Keep the coils off the steel in the rear half of a stepper motor's stator, carry the wires between coils, and hold the joint board and four leads. Datum: the stator's rear face on the axis, z rearwards, leads toward +y.

- Stator: 33 mm ±0.25 long, eight 4.5 mm poles 45 degrees apart, slots from 17.85 mm off the axis to flat backs at 24.6 mm, which meet at 26.6 mm in mid-slot. A front insulator lines the other half.
- Coils: 0.7 mm wire, needle wound. Two phases cross behind them and must not touch.
- Bell: octagonal room 50 mm across flats, 9.3 mm deep, round a 33.4 mm hub. Its notch is 23.4 mm wide, with 1.2 mm V-grooves at y = 26.1.
- Board: 1 mm thick, underside at z = 5.6, 1.3 mm holes at x = ±5.2, y = 24.6.
- Leads: 1.6 mm, 5.2 mm apart, 15 N pull each.
- Cap: seats at z = 8.2, 2 mm thick, 1.6 mm holes at x = 0 and ±5.2, y = 29.7. A 0.9 mm rib presses on each lead at y = 28.6.

Up to 130 C; 100,000 a year.

So many jobs in one place suit a moulding, and PA6-GF30 stays stiff at coil temperature. The liners are 0.95 mm thick, drafted by 0.5 degrees and 16.2 mm long, so those from the two ends stay apart even in the shortest stack. A bed with rounded edges lifts the wire 1 mm off each pole's end.

The crossing wires hook round pins of 1.6 mm. Six pins step down to a 1.1 mm tip: one phase runs low and the other lies on the step. The tips end at z = 8.4, under the bell's wall. Two pins stop at z = 5.6, below the board. A web braces each pin against the wire's pull.

The lead holder grows out of the ring, with V-ribs for the bell's notch. Two round anvils, 3.7 mm apart, lie across the leads 1.3 mm below the cap's seat, so the cap squeezes each lead there. Two 1.15 mm studs hold the board and three of 1.45 mm hold the cap. All five are moulded with pointed tips, which stand 1.7 mm proud of the board and 2.2 mm proud of the cap, and are headed with a hot tool once the board or the cap is on. The heads are 2.3 and 2.9 mm wide and would not enter the 1.3 and 1.6 mm holes, so the model shows the part as it leaves the mould. With `staked=True` it shows the heads, for checking the room round them.

The model, in CadQuery:

```python
"""Rear insulator as moulded, with pointed studs. To see them headed, as fitted, build it with staked=True."""

import math
import cadquery as cq

SIDE = 56
STACK_L = 33
POLES, POLE_W = 8, 4.5
POLE_STEP = 360 / POLES
SLOT_FOOT = 17.85
SLOT_BACK = 24.6
SLOT_R = 0.5
OUTER_DRAFT = 1
INNER_DRAFT = 2
POCKET_R = 1.5
LINER_T, LINER_PLAY, LINER_DRAFT = 0.95, 0.03, 0.5
LINER_L = STACK_L / 2 - 0.3  # the tips stay apart in the shortest stack
LINER_OPENING = 2.6
SADDLE_H, SADDLE_R = 1, 1.3  # the coil's bed on the end of a pole
RING_IN, RING_OUT, RING_H = 23.75, 24.75, 4.6
LIP_D, LIP_BACK, LIP_FOOT, LIP_TOP_W = 34.8, 19, 18.6, 7
PIN_R, PIN_D = 24, 1.6  # phase A's crossover wires hook round the pins
TIP_D, TIP_TOP = 1.1, 8.4  # phase B's hook round their thinner tips and lie on the step
TIP_R = PIN_R - (PIN_D - TIP_D) / 2
WEB_T, WEB_L = 1, 2  # braces a pin against the wire's pull
STUD_PROUD = 1.5
WIRE_PITCH = 0.74
LAYERS = [(0, 0, 1, 1, 2, 2, 3, 3, 4, 4, 5, 5), (5, 4, 4, 3, 3, 2, 2, 1, 1), (1, 2, 2, 3, 3, 4, 4, 5, 5), (5, 4, 4, 3, 3, 2, 2, 1, 1), (1, 2, 2, 3, 3, 4, 4)]
BED_HALF_W = POLE_W / 2 + LINER_PLAY + LINER_T + 0.16  # over the drafted liner
LOW_WIRES = SADDLE_H + (len(LAYERS) + 0.55) * WIRE_PITCH  # phase A crosses from pole to pole here
HIGH_WIRES = LOW_WIRES + 1.7  # and phase B here
PIN_H = HIGH_WIRES - WIRE_PITCH / 2
BOARD_T = 1
BOARD_H = 5.6
BOARD_NECK_W = 18.4
BOARD_STUD_AT, BOARD_STUD_D = 24.6, 1.15
BOARD_POSTS = (90 - POLE_STEP / 2, 90 + POLE_STEP / 2)  # these two pins end under the board
LEAD_D = 1.6
LEAD_PITCH = 5.2
ANVIL_AT, ANVIL_SPAN, ANVIL_R, LEAD_GRIP = 26.75, 3.7, 0.5, 1.3  # a rib on the cap kinks each lead between two anvils and squeezes it by a fifth
RIB_AT = ANVIL_AT + ANVIL_SPAN / 2
FIN_W, CAP_STUD_AT, CAP_STUD_D = 1.9, 29.7, 1.45  # a fin between each two leads carries a stud that is staked over the cap
FIN_X = [(1 - k) * LEAD_PITCH for k in range(3)]
OUTLET_W, OUTLET_H, OUTLET_FROM, OUTLET_TO, OUTLET_PLAY = 23.4, 7.2, 1.5, 10.2, 0.15
VEE_AT, VEE_DEPTH = 26.1, 1.2  # V-ribs hold the outlet in the bell's notch
BOARD_TOP = BOARD_H + BOARD_T
HOLDER_L = BOARD_TOP + LEAD_D
POST_W = 2.4
POST_H = 3.3
JAW_FROM = 3.2
JAW_TO = 4.6
JAW_H = 3
JAW_TEETH = 5
JAW_PITCH = 2.5
JAW_TOOTH_H = 1


def tan(degrees):
    return math.tan(math.radians(degrees))


def polar(radius, degrees):
    return radius * math.cos(math.radians(degrees)), radius * math.sin(math.radians(degrees))


def both_sides(points):
    """An outline that is symmetric about the y axis, from its right half."""
    return [*points, *((-x, y) for x, y in reversed(points))]


def octagon(flat_at):
    return [polar(flat_at / math.cos(math.pi / POLES), (k + 0.5) * POLE_STEP) for k in range(POLES)]


def rectangle(left, low, right, high, inset=0.0):
    left, low, right, high = left + inset, low + inset, right - inset, high - inset
    return [(left, low), (right, low), (right, high), (left, high)]


def slot_corners(inset=0.0):
    """The five corners of a winding slot that lies along +x, between two poles."""
    cos, sin = polar(1, POLE_STEP / 2)
    foot, side, back = SLOT_FOOT + inset, POLE_W / 2 + inset, SLOT_BACK - inset
    half = [(foot, (foot * sin - side) / cos), (back * cos + side * sin, back * sin - side * cos)]
    return [*((x, -y) for x, y in half), (back / cos, 0), *reversed(half)]


def notch_side(half_width):
    """One side of the notch for the lead outlet, with its V, from the inside outward."""
    return [(half_width, VEE_AT - VEE_DEPTH), (half_width + VEE_DEPTH, VEE_AT), (half_width, VEE_AT + VEE_DEPTH)]


def level(z):
    return cq.Workplane("XY", origin=(0, 0, z))


def rounded(points, radius):
    """A polygon with all its corners rounded."""
    return cq.Sketch().polygon([*points, points[0]]).vertices().fillet(radius)


def between(low, low_z, high, high_z):
    """A body with straight flanks between two polygons at different heights."""
    wires = [cq.Wire.makePolygon([cq.Vector(x, y, z) for x, y in points], close=True) for points, z in ((low, low_z), (high, high_z))]
    return cq.Workplane(obj=cq.Solid.makeLoft(wires, True))


def around(body, start=0.0):
    """Copies of a body, one for each pole."""
    return cq.Workplane("XY").newObject([body.rotate((0, 0, 0), (0, 0, 1), start + k * POLE_STEP).val() for k in range(POLES)])


def turned(points, x, y):
    """A half section (radius, z), revolved about the vertical through x, y."""
    return cq.Workplane("XZ", origin=(x, y, 0)).polyline(points).close().revolve(360, (0, 0, 0), (0, 1, 0))


def coil_window():
    """The room for the coils in one slot of an insulator. It narrows toward the liner's tip."""
    low, high = LINER_L * tan(LINER_DRAFT), -RING_H * tan(LINER_DRAFT)
    room = between(slot_corners(LINER_PLAY + LINER_T + low), -LINER_L, slot_corners(LINER_PLAY + LINER_T + high), RING_H)
    opening = (SLOT_FOOT - 2, -LINER_OPENING / 2, SLOT_FOOT + 2, LINER_OPENING / 2)
    mouth = between(rectangle(*opening, low), -LINER_L, rectangle(*opening, high), RING_H)
    rib_w = PIN_D + 0.2 + 2 * low
    rib = level(-LINER_L).center(PIN_R + 2, 0).slot2D(4 + rib_w, rib_w).extrude(LINER_L + RING_H, taper=LINER_DRAFT)
    return room.union(mouth).cut(rib)


def coil_lip():
    """The lip that holds the coil on the pole along +x."""
    cos, sin = polar(1, POLE_STEP / 2)
    front, side = LIP_D / 2 + 0.1, LINER_OPENING / 2 + 0.2
    half = [
        polar(front, POLE_STEP / 2 - math.degrees(math.asin(side / front))),
        (LIP_FOOT * cos + side * sin, LIP_FOOT * sin - side * cos),
        (LIP_BACK, (LIP_FOOT - LIP_BACK * cos) / sin),
    ]
    outline = [*((x, -y) for x, y in half), *reversed(half)]
    lip = level(SADDLE_H).polyline(outline).threePointArc((front, 0), outline[0]).close().extrude(RING_H - SADDLE_H, taper=OUTER_DRAFT)
    slopes = both_sides([(LIP_TOP_W / 2 + RING_H, 0), (LIP_TOP_W / 2 - 1, RING_H + 1)])
    return lip.intersect(cq.Workplane("YZ").polyline(slopes).close().extrude(LIP_BACK + 1))


def insulator():
    """Eight slot liners under a plate with an outer ring and eight coil lips; origin on the stack's face."""
    liner = level(0).placeSketch(rounded(slot_corners(LINER_PLAY), SLOT_R)).extrude(LINER_L, taper=LINER_DRAFT).mirror("XY")

    shoulder_l = RING_IN - LIP_BACK - 0.05
    bed = (
        cq.Workplane("YZ", origin=(LIP_BACK, 0, 0))
        .center(0, SADDLE_H - 2 * SADDLE_R)
        .rect(2 * BED_HALF_W, 4 * SADDLE_R)
        .extrude(shoulder_l)
        .edges("|X")
        .fillet(SADDLE_R)
    )
    shoulders = (
        cq.Workplane("YZ", origin=(LIP_BACK, 0, 0))
        .center(0, SADDLE_H)
        .rect(2 * BED_HALF_W + 1, 2 * SADDLE_H)
        .extrude(shoulder_l)
        .cut(bed)
    )

    spread = RING_H * tan(LINER_DRAFT)
    inside = rounded(octagon(RING_IN), SLOT_R)
    inside_top = rounded(octagon(RING_IN + spread), SLOT_R + spread).moved(cq.Location(cq.Vector(0, 0, RING_H)))
    pocket = level(SADDLE_H).placeSketch(inside, inside_top).loft(ruled=True)
    bore = cq.Workplane(obj=cq.Solid.makeCone(LIP_D / 2 - 0.1, LIP_D / 2 + 0.1, 2 * SADDLE_H))

    return (
        level(0)
        .placeSketch(rounded(octagon(RING_OUT), POCKET_R))
        .extrude(RING_H, taper=LINER_DRAFT)
        .cut(pocket)
        .cut(bore)
        .union(around(liner, POLE_STEP / 2))
        .cut(around(coil_window(), POLE_STEP / 2))
        .cut(around(shoulders))
        .union(around(coil_lip()))
    )


def studs():
    """Where the studs stand, with their diameter and the heights between which they pass the board or the cap."""
    return [*((x, BOARD_STUD_AT, BOARD_STUD_D, BOARD_H, BOARD_TOP) for x in FIN_X[::2]), *((x, CAP_STUD_AT, CAP_STUD_D, HOLDER_L, OUTLET_TO) for x in FIN_X)]


def stud_section(d, foot, face, staked):
    """A stud as moulded, with a pointed tip, or with the same volume spread into a head twice as wide."""
    r, tip = d / 2, face + STUD_PROUD * d
    if not staked:
        return [(0, foot), (r, foot), (r, face), (0.9 * r, tip - r), (0.6 * r, tip), (0, tip)]
    cone = lambda r0, r1: (r0 * r0 + r0 * r1 + r1 * r1) / 3
    head = (cone(r, 0.9 * r) * (tip - r - face) + cone(0.9 * r, 0.6 * r) * r) / cone(d, 0.8 * d)
    return [(0, foot), (r, foot), (r, face), (d, face), (0.8 * d, face + head), (0, face + head)]


def rear_insulator(staked):
    """The insulator with its stepped wire pins, the lead holder and the studs for board and cap. Origin on the stack's rear face."""
    part = insulator()
    for angle in (POLE_STEP * (k + 0.5) for k in range(POLES)):
        pin_top = BOARD_H if angle in BOARD_POSTS else PIN_H
        pin = cq.Solid.makeCone(PIN_D / 2 + 0.05, PIN_D / 2, pin_top - SADDLE_H, cq.Vector(*polar(PIN_R, angle), SADDLE_H))
        part = part.union(cq.Workplane(obj=pin))
        if angle not in BOARD_POSTS:
            tip = cq.Solid.makeCone(TIP_D / 2, TIP_D / 2 - 0.03, TIP_TOP - PIN_H, cq.Vector(*polar(TIP_R + 0.03, angle), PIN_H))
            part = part.union(cq.Workplane(obj=tip))
    web = level(SADDLE_H).center(PIN_R + WEB_L / 2, 0).rect(WEB_L, WEB_T).extrude(RING_H - SADDLE_H, taper=LINER_DRAFT)
    part = part.union(around(web, POLE_STEP / 2)).union(lead_holder())
    for x, y, *stud in studs():
        part = part.union(turned(stud_section(*stud, staked), x, y))
    return part


def saw_teeth():
    """The toothed seam between holder and cap, from right to left."""
    return [((JAW_TEETH - k) * JAW_PITCH / 2, SIDE / 2 + JAW_H + JAW_TOOTH_H * (k % 2)) for k in range(2 * JAW_TEETH + 1)]


def holder_front_rooms():
    """The set-back and the recess in the holder's front."""
    top = SIDE / 2
    set_back = level(0).center(0, top - 0.2 + OUTLET_H / 2).rect(OUTLET_W + 4, OUTLET_H).extrude(OUTLET_FROM, taper=INNER_DRAFT)
    recess = level(0).center(0, top - 0.3 + OUTLET_H / 2).rect(OUTLET_W - 2 * POST_W + 0.5, OUTLET_H).extrude(JAW_FROM, taper=OUTER_DRAFT)
    return set_back.union(recess)


def round_rib(y, foot, tip):
    """Section (y, z) of an anvil: drafted flanks and a round tip."""
    flank, rise = polar(ANVIL_R, INNER_DRAFT)
    neck = tip - (ANVIL_R - rise)
    root = flank + (neck - foot) * tan(INNER_DRAFT)
    return (
        cq.Workplane("YZ")
        .moveTo(y - flank, neck)
        .lineTo(y - root, foot)
        .lineTo(y + root, foot)
        .lineTo(y + flank, neck)
        .threePointArc((y, tip), (y - flank, neck))
        .close()
    )


def lead_holder():
    """The lower part of the lead outlet, which grows out of the rear insulator's ring."""
    half, top, ring = OUTLET_W / 2 - OUTLET_PLAY, SIDE / 2, (RING_IN + RING_OUT) / 2
    inside, wall = BOARD_NECK_W / 2 + OUTLET_PLAY, ANVIL_AT - ANVIL_R

    # two cheeks with their V-ribs and posts, a root in the ring, and the toothed front wall
    cheeks = both_sides([*notch_side(half), (half, top + POST_H), (half - POST_W, top + POST_H), (half - POST_W, top)])
    root = both_sides([(ring * tan(POLE_STEP / 2), ring), (half, ring * math.sqrt(2) - half), (half, VEE_AT)])
    front = [(POST_W / 2 - half, top - 1), (half - POST_W / 2, top - 1), (half - POST_W / 2, top + JAW_H), *saw_teeth(), (POST_W / 2 - half, top + JAW_H)]
    holder = (
        level(0)
        .polyline(cheeks)
        .close()
        .extrude(HOLDER_L, taper=INNER_DRAFT)
        .union(level(0).polyline(root).close().extrude(RING_H, taper=INNER_DRAFT))
        .union(level(JAW_FROM).polyline(front).close().extrude(JAW_TO - JAW_FROM, taper=OUTER_DRAFT))
        .cut(holder_front_rooms())
    )

    # room for the leads, and a well under their solder joints
    room = (-inside, RING_IN, inside, top + POST_H)
    well = (-inside, RING_OUT, inside, wall - 0.1)
    room_spread = (HOLDER_L - JAW_TO) * tan(OUTER_DRAFT)
    well_inset = (JAW_TO - SADDLE_H) * tan(OUTER_DRAFT)
    holder = holder.cut(between(rectangle(*room), JAW_TO, rectangle(*room, -room_spread), HOLDER_L))
    holder = holder.cut(between(rectangle(*well, well_inset), SADDLE_H, rectangle(*well), JAW_TO))

    # two anvils across the leads, three fins between them, and two seats for the board
    for y in (ANVIL_AT, ANVIL_AT + ANVIL_SPAN):
        holder = holder.union(round_rib(y, JAW_TO - 0.2, HOLDER_L - LEAD_GRIP).extrude(half - POST_W / 2, both=True))
    fins = (
        level(JAW_TO)
        .pushPoints([(x, RIB_AT) for x in FIN_X])
        .rect(FIN_W, ANVIL_SPAN + 2 * ANVIL_R)
        .extrude(HOLDER_L - JAW_TO, taper=OUTER_DRAFT)
    )
    seats = (
        level(SADDLE_H / 2)
        .pushPoints([(x, (RING_IN + ANVIL_AT) / 2) for x in FIN_X[::2]])
        .rect(FIN_W, ANVIL_AT - RING_IN)
        .extrude(BOARD_H - SADDLE_H / 2, taper=OUTER_DRAFT)
    )
    return holder.union(fins).union(seats)


result = rear_insulator(staked=False)
```
